On top of a robot's console, the user's controls need a housing whose face is level although the console's lid slopes. Datum: on that level face, 6 mm above the lid, x rearward. The lid rises 5° toward the rear.

It takes three things:
- a joystick at x = -70, with a 34 mm barrel and four M3 screws from below on a 46 mm circle, at 45° to the axes;
- a self-adhesive keypad, 40 mm along x and 76 mm across, centred at x = -20, with a thin tail at x = -28;
- a snap-in rocker for a 19 x 13 mm cut-out at x = -20, y = 50, with a 21 x 15 mm bezel.

The joystick reaches 30 mm below the face and the rocker 16 mm. The lid is open under them: from x = -93 to -9, 48 mm wide, for the joystick, its screws and the keypad's tail, and 28 x 18 mm for the rocker.

Lid screws with 7.6 mm heads at x = -24, y = ±75 must stay reachable. Only hands load it. It is disinfected daily. 1,000 a year.

A level top on a sloping lid means a wedge-shaped box: about 5 mm high at the rear and 14 mm at the front. I mould it in ABS as an open shell with 2.5 mm walls, which grow to about 3 mm in the slanting sides beside the joystick. It is cut off below at 5° so that it sits on the lid, where it is glued.

Its plan follows the controls. It is narrow round the joystick and widens to 132 mm at the rear, where keypad and rocker lie side by side. At the lid screws its side stands about 64 mm from the middle, which leaves their heads free. The sides lean by 5° for draft, and the top edge has a 3.5 mm radius for the hand and for wiping.

The joystick gets a 34.5 mm hole and four 3.4 mm holes. The rocker's cut-out has 1.5 mm corners. The keypad covers both the 8 mm hole for its tail and the moulding's sprue mark.

CAD program (build123d, mm):

```python
"""Control panel."""

import math
from build123d import *

def toward(start, length, angle):
    """The point (x, y) that lies so far from start, at that angle from +x toward +y."""
    return (start[0] + length * math.cos(math.radians(angle)), start[1] + length * math.sin(math.radians(angle)))


def rounded_outline(corners):
    """A face through corners (x, y) or (x, y, radius)."""
    with BuildSketch(mode=Mode.PRIVATE) as outline:
        with BuildLine():
            Polyline(*[c[:2] for c in corners], close=True)
        make_face()
        for c in corners:
            if len(c) > 2:
                fillet(outline.vertices().sort_by_distance((*c[:2], 0))[0], c[2])
    face = outline.face()
    return face if face.normal_at().Z > 0 else -face


def both_sides(corners):
    """Corners of one half (y > 0), followed by their mirror images."""
    return [*corners, *[(c[0], -c[1], *c[2:]) for c in reversed(corners)]]


def drill(d, points, along=(0, 0, -1), depth=400):
    """Holes in the part that is being built, from these points on."""
    for point in points:
        add(Solid.make_cylinder(d / 2, depth, Plane(point, z_dir=along)), mode=Mode.SUBTRACT)


HEAD = (108, 1040)  # the console turns about this, on top of the mast
CLEAR = {3: 3.4, 4: 4.5, 5: 5.5, 6: 6.6, 8: 9, 12: 13}  # clearance holes of metric screws


def pitched(point, angle, y=0.0):
    """A place at (x, z) whose own x points that many degrees above +x."""
    return Location((point[0], y, point[1]), (0, -angle, 0))


CONSOLE_PITCH = 5
CONSOLE_RIM = 66
CONSOLE_AT = pitched(HEAD, CONSOLE_PITCH)
LID_T = 3
MAIN_SWITCH_AT = (-20, 50)
MAIN_CUTOUT = (19, 13)
CUTOUT_R = 1.5
JOYSTICK_X, JOYSTICK_D, JOYSTICK_PCD = -70, 34, 46
PANEL_Z, PANEL_H, PANEL_WALL = CONSOLE_RIM + LID_T, 6, 2.5  # its top is level, so high above the pivot's place on the lid
PANEL_AT = CONSOLE_AT * pitched((0, PANEL_Z + PANEL_H), -CONSOLE_PITCH)
KEYPAD_X = -20


def panel_body(wall):
    with BuildPart() as body:
        with BuildSketch(Plane.XY.offset(-wall)):
            add(rounded_outline(both_sides([(-97 + wall, 34 - wall * 0.7, 12 - wall), (-62, 60 - wall, 40 - wall), (8 - wall, 66 - wall, 12 - wall)])))
        extrude(amount=-20, taper=-5)
        fillet(body.faces().sort_by(Axis.Z)[-1].edges(), 3.5 - wall)
    return body.part


with BuildPart() as panel:
    add(panel_body(0))
    add(panel_body(PANEL_WALL), mode=Mode.SUBTRACT)
    split(bisect_by=Plane(PANEL_AT.inverse() * CONSOLE_AT * Pos(0, 0, PANEL_Z)))
    drill(JOYSTICK_D + 0.5, [(JOYSTICK_X, 0, 0)], depth=5)
    drill(CLEAR[3], [(*toward((JOYSTICK_X, 0), JOYSTICK_PCD / 2, 45 + 90 * k), 0) for k in range(4)], depth=5)
    drill(8, [(KEYPAD_X - 8, 0, 0)], depth=5)
    with BuildSketch(), Locations(MAIN_SWITCH_AT):
        RectangleRounded(*MAIN_CUTOUT, CUTOUT_R)
    extrude(amount=-PANEL_WALL, mode=Mode.SUBTRACT)

result = panel.part
```
